An idler gear runs on a fixed pin that stands out of a robot's aluminium hand casting. Heights are from the casting's machined face.

- The casting has a reamed 10 mm hole, 20 mm deep and closed at the bottom. Towards each of the two gears that push the idler, only 4 mm of wall parts it from a larger bore.
- The gear is 13 mm wide and must run from 1 to 14 mm.
- It carries two ball bearings 10 x 22 x 6 mm, with a 1 mm shim between their inner rings. Only the inner rings may touch the pin's shoulders.
- A cover starts at 17 mm.
- Two gears on opposite sides push the idler the same way with 890 N each at peaks, reversing.
- The hand may warm by 60 °C.
- The pin must not turn or creep out, and the bearings must come off it.

400 a year.

The pushes add up: 2 x 890 = 1,780 N at the gear's middle, 7.5 mm above the casting. That bends the 10 mm pin at the face with 135 N/mm². 42CrMo4 bears this, reversing, without hardening.

The pin is pressed 17 mm into the casting. Its root is 10.03 mm thick, 0.03 more than the hole. Warming by 60 °C opens the aluminium only about 0.007 mm more than the steel, so the grip stays. The load presses on the hole's mouth with up to 70 N/mm². The press fit adds about 140 where the casting is thick, and about 90 where only 4 mm of wall is left. It stretches those walls with 90 x 10 / (2 x 4), or about 110 N/mm² on average. Cast A356 in the T6 state yields near 180, so the walls hold, though the skin of the hole yields a little as the pin goes in.

A collar 1 mm thick stops the pin on the casting's face and lifts the bearings to their height. It is 13.6 mm across, so that it meets the inner ring only. Above it the seat is ground to 10.006 mm, light enough to draw the bearings off again. A circlip groove at 14 mm holds them, and the pin ends at 16.3 mm, under the cover. It is turned from bar and ground.

CAD program (build123d, mm):

```python
"""Idler pin, upright along z. The casting's machined face lies at z = 77."""

from math import hypot, radians, sin, tan
from build123d import *

PRESS = 0.012  # on the diameter of larger ground seats for bearings; the 10 mm seat here takes half of it, within k5
LEAD = 0.6  # lead-in chamfer
CHEEK_OUT = 77
TRANSFER_IN, TRANSFER_OUT = 79, 90  # faces of the two gears that push the idler


def outline(profile):
    """The corners of a half section (r, z); a third number chamfers that corner."""
    points = []
    for k, (r, z, *edge) in enumerate(profile):
        for other in (profile[k - 1], profile[(k + 1) % len(profile)]) if edge else ():
            step = edge[0] / hypot(other[0] - r, other[1] - z)
            points.append((r + (other[0] - r) * step, z + (other[1] - z) * step))
        points += [] if edge else [(r, z)]
    return points


def shape(points, plane=Plane.XY):
    """A sketch through corners (x, y); a third number rounds that corner."""
    bends = []
    for k, (x, y, *radius) in enumerate(points):
        corner = Vector(x, y)
        back, on = ((Vector(*points[i % len(points)][:2]) - corner).normalized() for i in (k - 1, k + 1))
        half = radians(back.get_angle(on)) / 2
        bends.append([corner + v * radius[0] for v in (back / tan(half), (back + on).normalized() * (1 / sin(half) - 1), on / tan(half))] if radius else [corner])
    edges = []
    for last, bend in zip(bends[-1:] + bends, bends):
        edges += [Edge.make_line(last[-1], bend[0])] + ([Edge.make_three_point_arc(*bend)] if len(bend) > 1 else [])
    with BuildSketch(plane) as sketch:
        add(Face(Wire(edges)))
    return sketch.sketch


def spun(points):
    """A body of revolution about z; a third number rounds a corner."""
    with BuildPart() as body:
        revolve(shape(points, Plane.XZ), Axis.Z)
    return body.part


IDLER_IN, IDLER_OUT = TRANSFER_IN - 1, TRANSFER_OUT + 1
CIRCLIPS = {10: (9.6, 1, 1.1), 15: (14.3, 1, 1.1), 25: (23.9, 1.2, 1.3), 35: (33, 1.5, 1.6)}  # DIN 471: groove, thickness, groove width
R10, PIN_ROOT_R = (10 + PRESS / 2) / 2, 5.015


def groove(d, z, over=PRESS):
    """The corners of a circlip groove that starts at z."""
    floor, _, width = CIRCLIPS[d]
    return [((d + over) / 2, z), (floor / 2, z), (floor / 2, z + width), ((d + over) / 2, z + width)]


IDLER_PIN = [(0, CHEEK_OUT - 17), (PIN_ROOT_R, CHEEK_OUT - 17, LEAD), (PIN_ROOT_R, CHEEK_OUT), (6.8, CHEEK_OUT), (6.8, IDLER_IN), (R10, IDLER_IN),
             *groove(10, IDLER_OUT, PRESS / 2), (R10, IDLER_OUT + 2.3, LEAD), (0, IDLER_OUT + 2.3)]
profile = IDLER_PIN

result = spun(outline(profile))
```
